Above the chamber of a 675 mm wide benchtop incubator lies a housing with mains wiring, a heater and a circuit board, which needs a removable top, 800 a year. The top meets the case's side walls flush, 532 mm above the bench, and rests on a front flange 640.8 mm up with four M4 threads 47 mm behind the chamber's mouth, 90 and 270 mm either side of the middle; a control panel closes the front, leaning back 12° from 546 mm up, and a rear panel closes the back, its outer face 486 mm behind the mouth, with one M4 thread facing each side, 475 mm back and 588 mm up. An M20 data socket sits on the right, 60 mm back and 581 mm up, and as a fault could make the top live, it must be earthed; it bears only its own weight and the hand that turns the socket's cap.

Front and back are closed by other panels, so the top needs only a roof and two sides. I fold it as a plain channel from 1.2 mm DC01 steel, laser-cut and powder-coated. Having no flange at front or back, it can be lowered past the sloping control panel.

The sides are 110 mm high and end on the case walls at 532 mm, so the outside is flush. Their front edges are cut back along the slope, and the roof starts about 20 mm behind the mouth, where the control panel ends.

Six 4.5 mm holes take the M4 screws: four along the front of the roof and one at the back of each side, about half-way up. The 0.25 mm of play round each screw takes up folding error. A 20.2 mm hole takes the data socket.

A tab for the earth lead is welded inside before coating and kept free of powder, since paint would insulate it.

The model, in CadQuery:

```python
"""Cover."""

from math import cos, radians, tan
import cadquery as cq

HALF, DEPTH, HEIGHT = 337.5, 486, 642
T = 1.2
SEAM = 532
SLOPE = 12
FASCIA_H = 98
LEAN = tan(radians(SLOPE))
BROW = HEIGHT - FASCIA_H * cos(radians(SLOPE))
USB = (60, 581)
TOP_SCREWS = [(x, 47) for x in (-270, -90, 90, 270)]
SIDE_SCREWS = (475, 588)


def block(half, top, radius):
    """Block from the seam up to top, as deep as the cover, its two upper edges that run front to back rounded."""
    return (
        cq.Workplane("XY", origin=(0, DEPTH / 2, SEAM))
        .box(2 * half, DEPTH, top - SEAM, centered=(True, True, False))
        .edges("|Y and >Z")
        .fillet(radius)
    )


cover = block(HALF, HEIGHT, 2 * T).cut(block(HALF - T, HEIGHT - T, T))

edge = (HEIGHT - BROW) * LEAN
brow = (
    cq.Workplane("YZ")
    .polyline([(0, BROW), (edge, HEIGHT - 4), (edge, HEIGHT), (0, HEIGHT)])
    .close()
    .extrude(HALF, both=True)
)
top_screws = cq.Workplane("XY", origin=(0, 0, HEIGHT)).pushPoints(TOP_SCREWS).circle(4.5 / 2).extrude(-5)
side_screws = cq.Workplane("YZ").center(*SIDE_SCREWS).circle(4.5 / 2).extrude(HALF, both=True)
usb = cq.Workplane("YZ").center(*USB).circle(20.2 / 2).extrude(HALF)

cover = cover.cut(brow).cut(top_screws).cut(side_screws).cut(usb)

result = cover
```
